Where the lead leaves our servo, water gets in and wires break. Design the piece that prevents both. Zero is the lead's centre at the outer face of the end wall, in mm.

The lead is a flat ribbon of three Ø1.3 cores side by side. The wall is 1.85 thick and has a notch 5.4 wide, from −1.7 up to +1.7. The notch is open at the bottom until the lower cover closes it at −1.7. Inside, a sensor leaves 1.4 free behind the wall.

A 0.6 sealing cord runs round the case just below that seam, on a lip 1.5 high set 0.82 in from the outer face. The notch interrupts the lip, so your piece has to carry the cord across. The cord's groove is 0.8 wide, starts 0.2 below the seam and is 0.48 deep from the cover's wall.

Users bend and tug the lead. IP54, greasy inside, 3,000 a year.

It must seal, bend and hold at once, so it is one moulding in NBR, which stands grease. The mould opens sideways round a blade that forms the passage for the lead.

The neck is 5.8 mm wide in the 5.4 mm notch and 0.2 mm too high, so closing the cover squeezes it tight. Outside, a flange of 6.8 × 4.6 × 1.5 mm overlaps the notch. Inside, a hook 1 mm deep rises 0.8 mm above the notch's top. Between them they stop the piece moving either way when the lead is tugged.

A tongue 1.5 mm deep continues the case's lip below the seam, with the same groove, so the cord runs across without a gap.

The passage follows the ribbon's section, with its rounds at Ø1.1 for Ø1.3 cores. The rubber grips each core and fills the grooves between them. Beyond the flange, a 4 mm nose tapers from 6 × 3.8 to 5 × 2.7 mm, which spreads the bend.

The part in CadQuery (millimetres):

```python
"""Strain relief."""

import math
import cadquery as cq

WIDTH, LENGTH, HEIGHT, CORNER = 20, 40.6, 30, 1.5
LOW_SEAM = 5.8
WALL = 0.8
SPIGOT_CUT = 5.9
SPIGOT_R = 3
LIP_H, LIP_PLAY, LIP_INSIDE = 1.5, 0.02, 1.05  # the case's lip: height, play in the cover, and its inner face from the cover's wall
GLAND = 0.48
GROOVE_W = 0.8
GROOVE_FOOT = 0.2
LEAD_Z = 7.5
CORE_D = 1.3
CORE_WEB = 0.5
FLANGE_W, FLANGE_H, FLANGE_L, RUBBER_R = 6.8, 4.6, 1.5, 0.5
BOOT_ROOT, BOOT_END, BOOT_L = (6, 3.8), (5, 2.7), 4
NOTCH_W, NOTCH_TOP, NOTCH_SQUEEZE, HOOK, HOOK_TOP, LEAD_GRIP = 5.4, 9.2, 0.2, 1, 10, 0.2


def rounded_rect(width, height, radius):
    return cq.Sketch().rect(width, height).vertices().fillet(radius).reset()


def case_outline():
    return rounded_rect(WIDTH, LENGTH, CORNER)


def spigot(inset=0, radius=None):
    """The eight-sided mouth of both covers, or a line that far inside it."""
    cut = SPIGOT_CUT - inset * (2 - math.sqrt(2))
    x = WIDTH / 2 - WALL - inset
    y = LENGTH / 2 - WALL - inset
    points = [
        (x, cut - y), (x, y - cut), (x - cut, y), (cut - x, y),
        (-x, y - cut), (-x, cut - y), (cut - x, -y), (x - cut, -y),
        (x, cut - y),
    ]
    return cq.Sketch().polygon(points).vertices().fillet(radius or SPIGOT_R - inset).reset()


def bay():
    return spigot(LIP_INSIDE, SPIGOT_R)


def lead_slot():
    """The ribbon's own section, a little smaller, so that the rubber grips it and seals its grooves."""
    length = FLANGE_L + BOOT_L
    cores = (
        cq.Workplane("XZ")
        .rarray(CORE_D, 1, 3, 1)
        .circle((CORE_D - LEAD_GRIP) / 2)
        .extrude(length, both=True)
    )
    web = cq.Workplane("XZ").rect(2 * CORE_D, CORE_WEB).extrude(length, both=True)
    return cores.union(web)


def relief_body():
    """The strain relief without its passage. Its origin lies where the lead leaves the wall."""
    def level(z):
        return cq.Workplane("XY", origin=(0, -LENGTH / 2, z - LEAD_Z))

    def groove():
        foot = level(LOW_SEAM - GROOVE_FOOT)
        outer = foot.placeSketch(spigot()).extrude(-GROOVE_W)
        return outer.cut(foot.placeSketch(spigot(GLAND)).extrude(-GROOVE_W))

    neck_w, neck_l = NOTCH_W + 2 * NOTCH_SQUEEZE, WALL + LIP_INSIDE + HOOK
    # neck in the notch, hook behind the wall, and a tongue that carries the loop seal across the notch
    neck = (
        level(LOW_SEAM).placeSketch(case_outline()).extrude(NOTCH_TOP + NOTCH_SQUEEZE - LOW_SEAM)
        .union(level(LOW_SEAM).placeSketch(bay()).extrude(HOOK_TOP - LOW_SEAM))
        .union(level(LOW_SEAM).placeSketch(spigot(LIP_PLAY)).extrude(-LIP_H))
        .cut(groove())
        .intersect(cq.Workplane("XY").box(neck_w, 2 * neck_l, HEIGHT))
    )
    flange = (
        cq.Workplane("XZ")
        .placeSketch(rounded_rect(FLANGE_W, FLANGE_H, RUBBER_R))
        .extrude(-FLANGE_L)
    )
    boot = (
        cq.Workplane("XZ", origin=(0, FLANGE_L, 0))
        .placeSketch(
            rounded_rect(*BOOT_ROOT, RUBBER_R),
            rounded_rect(*BOOT_END, RUBBER_R).moved(cq.Location(cq.Vector(0, 0, -BOOT_L))),
        )
        .loft(ruled=True)
    )
    return neck.union(flange).union(boot)


result = relief_body().cut(lead_slot())
```
